A small stepper motor turns a large gear wheel, and the gear on the motor's shaft is still to be designed. Heights count from the motor's mounting face.

- Shaft: 5 mm, 24 mm long, with a flat 2 mm from its axis that begins 4 mm up.
- Wheel: aluminium, 163 teeth, module 0.6, 20 degrees, with its teeth between 12 and 20 mm. The shafts are 54 mm apart.
- The motor sits under a 6 mm plate with a 22 mm hole round the shaft.
- A guard leaves 13 mm of radius round the shaft.
- Torque is 0.29 N m at most, in both directions, with grease.
- It must come off the shaft with a hand tool.

The shop needs six a year.

Centre distance and module leave 17 teeth: 0.6 x (17 + 163) / 2 = 54 mm. The pitch diameter is 10.2 mm, so the tooth force at peak torque is 0.29 / 0.0051 = 57 N. Over the wheel's 8 mm face that is about 40 MPa at the tooth root, easy for 303 stainless.

The gear has to be fixed to the shaft, and a hub is the usual place for the screw. On so small a gear a hub would stand in the hob's way, so the teeth run the full 16 mm. The part starts 5 mm above the motor, inside the plate's hole. Its M3 set screw goes through the teeth 3 mm from the lower end, 8 mm above the motor. The wheel begins at 12 mm, so the damaged teeth never mesh.

The bore is 5.02 mm and leaves 1.8 mm of metal under the tooth roots. The set screw bears on the shaft's flat.

CAD program (CadQuery, mm):

```python
"""Pinion. Z counts from its lower end, which stands 5 mm above the motor's mounting face."""

import math
import cadquery as cq

MODULE = 0.6
PINION_TEETH = 17
BACKLASH = 0.04
PINION_W = 16
PINION_BORE = 5.02
SET_SCREW_AT = 3


def gear_outline(teeth):
    """Involute teeth of 20 degrees, with one tooth on +X."""
    pitch_r, pressure = MODULE * teeth / 2, math.radians(20)
    base_r, tip_r, root_r = pitch_r * math.cos(pressure), pitch_r + MODULE, pitch_r - 1.25 * MODULE
    start_r = max(base_r, root_r)

    def polar(r, turn):
        return r * math.cos(turn), r * math.sin(turn)

    def flank(r, side, k):
        lean = math.acos(min(base_r / r, 1))
        half = (math.pi * MODULE / 2 - BACKLASH) / (2 * pitch_r) + math.tan(pressure) - pressure - math.tan(lean) + lean
        return polar(r, 2 * math.pi * k / teeth + side * half)

    radii = [start_r + (tip_r - start_r) * (i / 4) ** 1.5 for i in range(5)]
    outline = cq.Workplane("XY").moveTo(*flank(root_r, -1, 0))
    for k in range(teeth):
        if root_r < start_r:
            outline = outline.lineTo(*flank(start_r, -1, k))
        outline = (
            outline
            .spline([flank(r, -1, k) for r in radii[1:]], includeCurrent=True)
            .threePointArc(polar(tip_r, 2 * math.pi * k / teeth), flank(tip_r, 1, k))
            .spline([flank(r, 1, k) for r in radii[-2::-1]], includeCurrent=True)
        )
        if root_r < start_r:
            outline = outline.lineTo(*flank(root_r, 1, k))
        outline = outline.threePointArc(
            polar(root_r, 2 * math.pi * (k + 0.5) / teeth), flank(root_r, -1, k + 1)
        )
    return outline.close()


pinion = (
    gear_outline(PINION_TEETH)
    .extrude(PINION_W)
    .faces(">Z").workplane(origin=(0, 0, PINION_W))
    .hole(PINION_BORE)
)
pinion = (
    pinion.faces("<Z").edges("%CIRCLE")
    .edges(cq.selectors.RadiusNthSelector(0))
    .chamfer(0.3)
)
set_screw = (
    cq.Workplane("YZ")
    .center(0, SET_SCREW_AT)
    .circle(3 / 2)
    .extrude(MODULE * PINION_TEETH)
)

result = pinion.cut(set_screw)
```
